- Brings cooling water from a fitting in the housing's wall to a magnetron's anode: 4.5 L/min at 20 °C and 3 bar.
- Datum: the floor of the anode's socket, with x pointing out of the socket toward the wall. The socket is 10 mm in bore and 14 mm deep.
- The wall fitting also takes a 10 mm pipe, with its axis along x. It lies 91 mm to the front of the socket and 84.6 mm higher. Its mouth is at x = 61 mm, and the pipe goes 14 mm in.
- Both ends are held by compression ferrules.
- The return pipe, 10 mm outside, crosses in the plane x = 46 mm and must not be touched.
- The water circuit contains brass, copper and stainless steel.
- Quantity: 20 a year.

Two right-angle bends are enough. The pipe leaves the socket along x, crosses to the wall fitting in one slanted straight, and turns back along x. Its slanted part lies at x = 31 mm, so with both pipes 10 mm thick there is 15 − 10 = 5 mm between it and the return.

The bend radius is 15 mm at the centre line. That leaves 16 mm of straight at the anode, of which 14 mm goes into the socket; a larger radius in the same plane would soon run the bend into the fitting. The wall end has 29 mm of straight.

Copper suits the other metals in the circuit, bends this tightly and lets a ferrule grip. The bore is 8 mm, so 4.5 L/min flows at 75 cm³/s / 0.50 cm² = 1.5 m/s. The 1 mm wall carries 0.3 MPa × 8 / (2 × 1) = 1.2 MPa.

The part in build123d (millimetres):

```python
"""Anode feed pipe.

The origin is on the magnetron's axis, at its mounting face; the floor of the anode's socket, the brief's datum, lies at (36, -14, -41). The front is -y, and z points up.
"""

from build123d import *

TUBE_340 = (96.36, 53.18, 5)
GUIDE_Z = 1568
HEAD_X = (-514, -282)
HEAD_WALL = 8
MAGNETRON_X = -405
MAGNETRON_PAD_T = 10
TUNER_LOW = GUIDE_Z - TUBE_340[1] / 2
HEAD_INLET = (-105, 1575)
HEAD_BRANCH = (-130, 1500)
CUT = Mode.SUBTRACT


def tube_along(path, d, bore):
    with BuildSketch(Plane(path @ 0, z_dir=path % 0)) as section:
        Circle(d / 2)
        if bore:
            Circle(bore / 2, mode=CUT)
    sweep(section.sketch, path)


def bent_tube(points, d, wall, radius):
    with BuildPart() as tube:
        with BuildLine() as path:
            FilletPolyline(*points, radius=radius)
        tube_along(path.wire(), d, d - 2 * wall)
    return tube.part


HEAD_IN_X = (HEAD_X[0] + HEAD_WALL, HEAD_X[1] - HEAD_WALL)
MAGNETRON_AT = Vector(MAGNETRON_X, 0, TUNER_LOW - MAGNETRON_PAD_T)
ANODE_PORTS = ((36, -14, -41), (36, 14, -41))
PIPE_X = (-338, -323)
PIPE_R = 15


def anode_pipe(port, x, wall):
    """From a socket of the magnetron to its adapter in the head's wall."""
    start = MAGNETRON_AT + port
    return [Vector(p) - MAGNETRON_AT for p in (start, (x, start.Y, start.Z), (x, *wall), (HEAD_IN_X[1] - 4, *wall))], 10, 1, PIPE_R


ANODE_FEED, ANODE_RETURN = map(anode_pipe, ANODE_PORTS, PIPE_X, (HEAD_INLET, HEAD_BRANCH))

result = bent_tube(*ANODE_FEED)
```
